Two upright walls, 25 mm apart, enclose a quadcopter's equipment; 1,000 a year. Positions are (y, z) in mm from mid-craft and ground, nose negative. The wall stands on a floor at z 47.65, with M3 threads behind it at y ±40.75 and ±54.25, z 51.15; ahead of y −62 the floor passes between the walls. M3 spacers meet it at (18, 87.9), (−13.7, 83.4), (−82.5, 57) and (−83.5, 7.5). Four 1.5 mm cross plates tab in:

| Centre | Slope | Tabs along it | Length |
|---|---|---|---|
| −50.3, 66.3 | 21° | 0, ±23.5 | 5.5 |
| 1.5, 90 | 8° | ±8.3 | 6 |
| 43, 60.4 | −17° | 0, ±17 | 7 |
| −90.7, 43 | 59° | ±6.5 | 5 |

A 36 mm board, centred on y 0, enters sideways above studs ending at z 59.65. A tongue 24.4 mm wide, midway between the walls and with its top at z 3.65, can steady the chin near y −81. Knocks reach 50 N.

One wall from chin to tail ties all four cross plates and both feet together without a joint. It is routed from 1.5 mm phenolic laminate. Being flat, the same piece serves left and right.

Between the feet an arch rises to z 68.3. A 36 mm board, 1.6 mm thick, passes over the studs with about 4 mm to spare. Ahead of y −62 the wall drops past the floor and down to z 2.15. There it overlaps the tongue's edge by 1.5 mm, so a sideways knock on the nose is stopped, yet the wall can still lift straight off.

Tab slots are 0.15 mm wider and longer than the tabs. Their corners are relieved for a 1.5 mm cutter, so the flat ends bear. A round relief where the front foot meets the drop lets the foot seat on the floor. Two slots under the long front plate take cable ties, and two windows at the rear save weight. Resistance to 50 N is to be tested.

CAD program (CadQuery, mm):

```python
"""Side plate, drawn lying flat: X and Y here are the craft's y and z, from the same origin, and the thickness runs along Z."""

import math
import cadquery as cq

SHEET_T = 1.5
LOWER_T = 2
ARM_T = 3
SCREW_HOLE_D = 3.2
HEAD_H = 1.65
TAB_PLAY = 0.15  # slots are this much wider and longer than their tabs, for the sheet's thickness and the cut
CHIN_LAP = 1.5
RELIEF_R = 0.8  # corner relief of tabs and slots, for a 1.5 cutter
SLOT_END_W = 1.1  # the flat on which a tab's edge bears, before the play is added
SPACER_L = 8
POST_L = 30
Z_LOWER = HEAD_H
Z_ARM = Z_LOWER + LOWER_T
Z_SPACER = Z_ARM + ARM_T
Z_UPPER = Z_SPACER + SPACER_L
Z_POST = Z_UPPER + SHEET_T
Z_FLOOR = Z_POST + POST_L
Z_POD = Z_FLOOR + SHEET_T
FLOOR_NOTCH_Y = -62  # ahead of this the side plates reach below the floor
FOOT_Y, BLOCK_PITCH = 47.5, 13.5
BLOCK_H = 7
DECK_AT, DECK_SLOPE, DECK_TABS, DECK_TAB_L = (-50.3, 66.3), 21, (-23.5, 0, 23.5), 5.5
TOP_AT, TOP_SLOPE, TOP_TABS, TOP_TAB_L = (1.5, 90), 8, (-8.3, 8.3), 6
SHELF_AT, SHELF_SLOPE, SHELF_TABS, SHELF_TAB_L = (43, 60.4), -17, (-17, 0, 17), 7
VISOR_AT, VISOR_SLOPE, VISOR_TABS, VISOR_TAB_L = (-90.7, 43), 59, (-6.5, 6.5), 5


def along(at, slope, s, n=0):
    """The point s along a sloping plate and n above it."""
    c, k = math.cos(math.radians(slope)), math.sin(math.radians(slope))
    return at[0] + s * c - n * k, at[1] + s * k + n * c


CREST_POST_S, CREST_POST_DROP, LUG_H = 16, 4.4, 3.2
TAIL_POST = along(TOP_AT, TOP_SLOPE, CREST_POST_S, -CREST_POST_DROP)
CREST_POST = along(TOP_AT, TOP_SLOPE, -CREST_POST_S, -CREST_POST_DROP)
BROW_POST, CHIN_POST = (-82.5, 57), (-83.5, 7.5)
LUGS = [(*along(TOP_AT, TOP_SLOPE, s, n), r) for s, n, r in [(15, LUG_H, 3), (1.5, LUG_H, 1.5), (-1, 0.8, 1), (-3.5, LUG_H, 1.5), (-19, LUG_H, 2.5)]]
SIDE_OUTLINE = [(68.5, 52, 3), (65.3, 71, 2), (44, 81.5, 100), (22.5, 90, 6), *LUGS, (-18.5, 83, 2), (-85.5, 60.3, 5), (-99.5, 33.5, 14), (-95, 17, 12),
                (-84.5, Z_ARM - CHIN_LAP, 3.5), (-78.3, Z_ARM - CHIN_LAP, 3), (-81, 20, 10), (-84.5, 29, 12), (-80, 42, 8), (-75, 45.7, 6), (FLOOR_NOTCH_Y, 45.7, 0.8), (FLOOR_NOTCH_Y, Z_POD, 0),
                (-37, Z_POD, 3), (-36.5, 55, 3), (-12.5, 68.3, 14), (15.5, 68.3, 8), (35.5, 54.5, 3), (36.5, Z_POD, 3), (62, Z_POD, 4)]
SIDE_WINDOWS = [[(58.5, 68.5, 1.2), (43.5, 73.8, 1.2), (41, 67.3, 1.2), (56.5, 60.3, 1.2)], [(38.5, 76.7, 1.2), (21.5, 83, 1.2), (20.5, 77.5, 1.2), (35, 71.8, 1.2)]]
SIDE_EYE, SIDE_EYE_D = (2.5, 80.3), 7
CHEEK_HOLE, CHEEK_HOLE_D = (-91, 16.3), 3
TIE_SLOT_L, TIE_SLOT_W, TIE_SLOT_DROP, TIE_SLOTS = 13, 2, 3.7, (-4.5, 19)
SIGNS = (-1, 1)
FOOT_HOLES = [(s * FOOT_Y + t * BLOCK_PITCH / 2, Z_POD + BLOCK_H / 2) for s in SIGNS for t in SIGNS]


def profile(corners):
    """A face through corners (x, y, radius)."""
    points = [(x, y) for x, y, _ in corners]
    face = cq.Sketch().polygon([*points, points[0]])
    for x, y, radius in corners:
        if radius:
            face = face.vertices(cq.selectors.NearestToPointSelector((x, y, 0))).fillet(radius).reset()
    return face


def slots_for(at, slope, places, length, play=TAB_PLAY):
    """The slots that a cross plate needs in a side plate. Their corners are relieved into the long sides, so that their ends stay flat and bear."""
    between_reliefs = length + play - 2 * RELIEF_R
    return (
        cq.Workplane("XY", origin=(*at, 0))
        .transformed(rotate=(0, 0, slope))
        .pushPoints([(s, 0) for s in places])
        .rect(between_reliefs, SHEET_T + play)
        .extrude(SHEET_T)
        .pushPoints([(s + t * between_reliefs / 2, 0) for s in places for t in SIGNS])
        .slot2D(SLOT_END_W + play + 2 * RELIEF_R, 2 * RELIEF_R, 90)
        .extrude(SHEET_T)
    )


def deck_slots():
    """Slots for the deck's tabs, and under them for cable ties."""
    return (
        slots_for(DECK_AT, DECK_SLOPE, DECK_TABS, DECK_TAB_L)
        .pushPoints([(s, -TIE_SLOT_DROP) for s in TIE_SLOTS])
        .slot2D(TIE_SLOT_L, TIE_SLOT_W)
        .extrude(SHEET_T)
    )


windows = cq.Workplane("XY").placeSketch(*[profile(window) for window in SIDE_WINDOWS]).extrude(SHEET_T)

plate = (
    cq.Workplane("XY")
    .placeSketch(profile(SIDE_OUTLINE))
    .extrude(SHEET_T)
    .cut(windows)
    .pushPoints([SIDE_EYE])
    .circle(SIDE_EYE_D / 2)
    .cutBlind(SHEET_T)
    .pushPoints([(FLOOR_NOTCH_Y + RELIEF_R, Z_POD)])  # lets the foot seat on the floor
    .circle(RELIEF_R)
    .cutBlind(SHEET_T)
    .cut(deck_slots())
    .cut(slots_for(TOP_AT, TOP_SLOPE, TOP_TABS, TOP_TAB_L))
    .cut(slots_for(SHELF_AT, SHELF_SLOPE, SHELF_TABS, SHELF_TAB_L))
    .cut(slots_for(VISOR_AT, VISOR_SLOPE, VISOR_TABS, VISOR_TAB_L))
    .pushPoints([TAIL_POST, CREST_POST, BROW_POST, CHIN_POST, *FOOT_HOLES])
    .circle(SCREW_HOLE_D / 2)
    .cutBlind(SHEET_T)
    .pushPoints([CHEEK_HOLE])
    .circle(CHEEK_HOLE_D / 2)
    .cutBlind(SHEET_T)
)

result = plate
```
